A control box stands under a moving platform, where tools or screws may fall on it. It needs a cover that one person can lift off for service.

Datum: the centre of the box's underside, x along its length.

- Tray: 500 x 390 mm outside, walls 115.4 mm high, able to spring slightly inward.
- Fixing: M3 threads in both long walls at x = ±130 mm, 108 mm up.
- Contents: wiring and devices up to 114 mm high.
- The cover's top should be no more than 125 mm up.
- It must be earthed by an M5 stud inside, at x = 182, y = 150 mm.
- Live parts lie below, so no openings on top.
- 60 a year, for a dry laboratory.

Live parts and falling screws ask for a closed top with a rim that overlaps the tray. A shallow pan, cut by laser from 1.5 mm DC01 and folded on four sides, gives both and stays light enough to lift off.

It measures 503.4 x 393.4 mm outside, which leaves 0.2 mm of play a side over the tray. The inside of the bends rests on the walls and puts the top at 118 mm.

The rim is 15 mm deep. That depth is set by the screws: their 3.4 mm holes sit 10 mm below the top, clear of the bend and with 3.3 mm of metal beneath.

The corners are left slit, with no welding. A 5 mm hole takes a press-in stud for the earth wire, fitted before coating so that it seats on bare metal. Its thread and a 12 mm circle of sheet round it, on the inside, must be masked from the coat, or the wire's lug would lie on paint and the lid might not be earthed.

The model, in build123d:

```python
"""Box lid. Drawn lying on its top: z = 0 is the top's outer face, 118 above the brief's datum, and y runs the other way."""

from build123d import *

CLEAR = {3: 3.4, 4: 4.5, 5: 5.5, 6: 6.6, 8: 9}
BOX_L = 500
BOX_W = 390
THIN = 1.5
BEND_R = 2
LID_PLAY, LID_SCREW_AT = 0.2, 130  # the walls are slit at the corners, and spring against the lid
LID_LIP, LID_SCREW_DOWN = 15, 10  # deep enough for holes clear of the bend
LID_EARTH = (182, 150)
DOWN = (Align.CENTER, Align.CENTER, Align.MAX)


def drilled(d, depth):
    Cylinder(d / 2, depth, align=DOWN, mode=Mode.SUBTRACT)


def bent_strip(plane, points, thickness, radius):
    """The section of a strip that is bent along the given middle line."""
    with BuildSketch(plane) as sketch:
        with BuildLine():
            middle = FilletPolyline(*points, radius=radius + thickness / 2)
        trace(middle, line_width=thickness)
    return sketch.sketch


def pan(length, width, height, thickness):
    """An open pan, bent up on four sides, with a relief and a slit at each corner."""
    corner = BEND_R + thickness
    with BuildPart() as part:
        for plane, across, along in ((Plane.XZ, length, width), (Plane.YZ, width, length)):
            side = (across - thickness) / 2
            section = bent_strip(plane, [(-side, height), (-side, thickness / 2), (side, thickness / 2), (side, height)], thickness, BEND_R)
            extrude(section, along / 2 - corner, both=True)
            with BuildSketch(plane), Locations((0, corner + thickness)), GridLocations(2 * side, 0, 2, 1):
                Rectangle(thickness, height - corner - thickness, align=(Align.CENTER, Align.MIN))
            extrude(amount=along / 2 - thickness - 0.2, both=True)
    return part.part


LID_L, LID_W = (size + 2 * (THIN + LID_PLAY) for size in (BOX_L, BOX_W))
LID_STUD = Pos(LID_EARTH[0], -LID_EARTH[1], THIN)

with BuildPart() as part:
    add(pan(LID_L, LID_W, LID_LIP, THIN))
    with BuildSketch(Plane.XZ), Locations((0, LID_SCREW_DOWN)), GridLocations(2 * LID_SCREW_AT, 0, 2, 1):
        Circle(CLEAR[3] / 2)
    extrude(amount=LID_W, both=True, mode=Mode.SUBTRACT)
    with Locations(LID_STUD):
        drilled(5, THIN)

result = part.part
```
